- Returns oil and a little helium from a fixed separator to a compressor that rocks on rubber mounts.
- Datum: the floor of the separator's socket, which opens upward for a 6.35 mm tube.
- The other socket also opens upward, with its floor at x 242, y -230, z -145. It belongs to a small strainer on the compressor.
- That end moves by about 1 mm at the compressor's feet, and by a few millimetres higher up when the machine is pushed or knocked.
- The fan shakes at 21.7 Hz and the compressor at 57.5 Hz. Natural frequencies should stay 15% away from both.
- Free aisle for the pipe between the compressor's cooling fins and the fixed vessels: y from -120 to -17. A roof lies at z = 154.
- Up to 24 bar, about 45 °C. Both ends are brazed.
- 300 a year.

Pressure is easy here: 2.4 MPa × 2.8/0.8 gives only 8 MPa in a 6.35 x 0.8 copper tube. Movement and vibration decide the shape.

The tube rises 43 mm and drops into the aisle, to 187 mm below its start. It runs 130 mm sideways, climbs again and crosses to the strainer. This U makes it 964 mm long and soft in every direction.

I estimate natural frequencies of 28, 41, 46 and 90 Hz, clear of both disturbances, and 28 MPa for 1 g sideways. Both are to be tested, and any new route needs the sum again.

All six bends are right angles at one radius of 13 mm, so one bending tool makes the line from annealed tube.

The part in OpenSCAD (millimetres):

```openscad
// Drain line.

$fn = 96;

SKIN_Z = 100;  // lower edge of cover and panels
SHEET = 1.5;
BASE_T = 2.5;
BASE_Z = SKIN_Z + SHEET;
DECK = BASE_Z + BASE_T;
QUARTER = [6.35, 0.8, 13];  // outer diameter, wall, bend radius
SHORT_SOCKET = 8;
LINE_Z = 470;
DRAIN_LOOP_X = [-150, -20];
DRAIN_LOOP_Y = 620;
DRAIN_LOOP_Z = [240, 430];
MOUNT_H = 30;
CAPSULE_X = -90;
CAPSULE_Y = 440;
CAPSULE_Z = DECK + MOUNT_H;
PUMP_H = 34;
PUMP_Z = 55;
PORT_Z = PUMP_Z + PUMP_H / 2;
SUCTION_STUB = 122;
SUCTION_L = 60;
BLOCK_TOP = 20;
JET_INLET = 20;
STRAINER_L = 60;
STRAINER_NECK = 4;
FOOT_H = 30;
SEPARATOR = [-170, 710];
FOOT_TOP = DECK + FOOT_H;
SEPARATOR_L = 270;
SEPARATOR_BASE = 19;
SEPARATOR_LID = 12;
SEPARATOR_TOP = FOOT_TOP + SEPARATOR_BASE + SEPARATOR_L + SEPARATOR_LID;
DIP_Y = -40;

CAPSULE_AT = [CAPSULE_X, CAPSULE_Y, CAPSULE_Z];
SUCTION_AT = CAPSULE_AT + [SUCTION_STUB, 0, PORT_Z];
DRAIN_AT = SUCTION_AT + [SUCTION_L - JET_INLET, 0, BLOCK_TOP + STRAINER_NECK];

// Up from one socket, across at height z, and down into the other.
function over(start, z, end) =
    [start, [start.x, start.y, z], [end.x, end.y, z], end];

// Up from one socket, down at the first spot and up again at the second, and down into the other socket.
function looped(start, spots, heights, end) =
    concat(over(start, LINE_Z, [spots[0].x, spots[0].y, heights[0]]),
           over([spots[1].x, spots[1].y, heights[0]], heights[1], end));

STRAINER_SOCKET = STRAINER_L - SHORT_SOCKET;
DRAIN_ROUTE = looped([SEPARATOR.x, SEPARATOR.y + DIP_Y, SEPARATOR_TOP - SHORT_SOCKET],
                     [for (x = DRAIN_LOOP_X) [x, DRAIN_LOOP_Y]],
                     DRAIN_LOOP_Z, DRAIN_AT + [0, 0, STRAINER_SOCKET]);

function unit(v) = v / norm(v);

// Vector v turned about a unit axis.
function turn(v, axis, angle) =
    v * cos(angle) + cross(axis, v) * sin(angle) + axis * (axis * v) * (1 - cos(angle));

// Points of a circle about a station: [centre, direction of the line, direction of the first point].
function ring(station, r) =
    let (u = station[2], v = cross(station[1], u))
    [for (j = [0 : $fn - 1]) station[0] + r * (cos(360 * j / $fn) * u + sin(360 * j / $fn) * v)];

// Tube along a route that sets off upwards, with its start at the origin.
module tube(route, size) {
    d = size[0];
    wall = size[1];
    radius = size[2];

    corners = [for (p = route) p - route[0]];
    last = len(corners) - 1;
    ways = [for (i = [0 : last - 1]) unit(corners[i + 1] - corners[i])];
    axes = [for (i = [0 : last - 2]) unit(cross(ways[i], ways[i + 1]))];
    angles = [for (i = [0 : last - 2]) acos(ways[i] * ways[i + 1])];

    // direction of the first ring point on each straight run
    function side(i) = i == 0 ? [1, 0, 0] : turn(side(i - 1), axes[i - 1], angles[i - 1]);

    stations = [
        [corners[0], ways[0], side(0)],
        for (i = [0 : last - 2])
            let (before = corners[i + 1] - ways[i] * radius * tan(angles[i] / 2),
                 inward = cross(axes[i], ways[i]),
                 steps = ceil($fn * angles[i] / 360))
            for (k = [0 : steps])
                let (a = angles[i] * k / steps)
                [before + radius * (inward - turn(inward, axes[i], a)),
                 turn(ways[i], axes[i], a),
                 turn(side(i), axes[i], a)],
        [corners[last], ways[last - 1], side(last - 1)]
    ];

    // the skin runs out along the outside and back through the bore
    n = len(stations);
    rings = [
        for (i = [0 : n - 1]) ring(stations[i], d / 2),
        for (i = [n - 1 : -1 : 0]) ring(stations[i], d / 2 - wall)
    ];
    polyhedron(
        points = [for (r = rings) each r],
        faces = [
            for (i = [0 : 2 * n - 1], j = [0 : $fn - 1])
                let (a = i * $fn, b = (i + 1) % (2 * n) * $fn, k = (j + 1) % $fn)
                each [[a + j, b + j, b + k], [a + j, b + k, a + k]]
        ],
        convexity = 10
    );
}

tube(DRAIN_ROUTE, QUARTER);
```
